- Divides a muffler body into chambers and braces the tube on its axis against the shell.
- Shell bore: 97 mm, smooth, thin and polished outside, so it must not be marked.
- Tube: 53.4 mm outside diameter, concentric, with at least 40 mm of plain wall at the baffle.
- Side force from tube to shell: about 1.1 kN.
- The tube runs hotter than the shell. The baffle must be able to follow it a few tenths of a millimetre along the bore.
- Passage for gas and draining water: at least 500 mm², usable with either face up.
- Exhaust gas at up to 650 °C.
- Two in each muffler, 6,000 a year.

The tube must be held without play, yet the shell can't take a weld mark and the baffle has to slide. So the baffle is fixed to the tube only, and its rim is a light press fit in the shell: 97.1 mm in a 97 mm bore.

It is 1.5 mm stainless 430, blanked, drawn in two steps and then pierced. The 12 mm rim keeps a 7.5 mm straight land after its bend, so 1.1 kN bears at about 1.5 MPa. The collar, with a 53.8 mm bore, rises 6.5 mm on the other side and gives an edge to weld.

Twenty 6 mm holes on a 75 mm circle pass 565 mm². They lie in the flat web, clear of both bends. Scatter in the shell's bore may exceed the 0.1 mm of interference, so some baffles may be slightly loose when cold.

CAD program (CadQuery, mm):

```python
"""Baffle."""

import cadquery as cq

T = 1.5  # the usual sheet and tube wall
SLIP = 0.2  # a side, where one round piece slides over another
PIPE_R = 25
JACKET_R = 50
BORE_R = JACKET_R - T
DRAW_R = 3
CORE_R = PIPE_R + SLIP + T
BAFFLE_TIGHT = 0.1  # on the diameter: pressed into the shell, the baffles brace the pipes without play
BAFFLE_RIM, BAFFLE_COLLAR, BAFFLE_HOLE, BAFFLE_HOLES, BAFFLE_RING_R = 12, 6.5, 6, 20, 37.5

collar, rim = CORE_R + SLIP + T, BORE_R + BAFFLE_TIGHT / 2

baffle = (
    cq.Workplane("XZ")
    .moveTo(rim, -BAFFLE_RIM)
    .lineTo(rim, -DRAW_R - T)
    .tangentArcPoint((rim - DRAW_R - T, 0), relative=False)
    .lineTo(collar + DRAW_R, 0)
    .tangentArcPoint((collar, DRAW_R), relative=False)
    .lineTo(collar, BAFFLE_COLLAR)
    .lineTo(collar - T, BAFFLE_COLLAR)
    .lineTo(collar - T, DRAW_R)
    .tangentArcPoint((collar + DRAW_R, -T), relative=False)
    .lineTo(rim - DRAW_R - T, -T)
    .tangentArcPoint((rim - T, -DRAW_R - T), relative=False)
    .lineTo(rim - T, -BAFFLE_RIM)
    .close()
    .revolve(360, (0, 0, 0), (0, 1, 0))
)

holes = (
    cq.Workplane("XY")
    .polarArray(BAFFLE_RING_R, 0, 360, BAFFLE_HOLES)
    .circle(BAFFLE_HOLE / 2)
    .extrude(2 * T, both=True)
)

result = baffle.cut(holes)
```
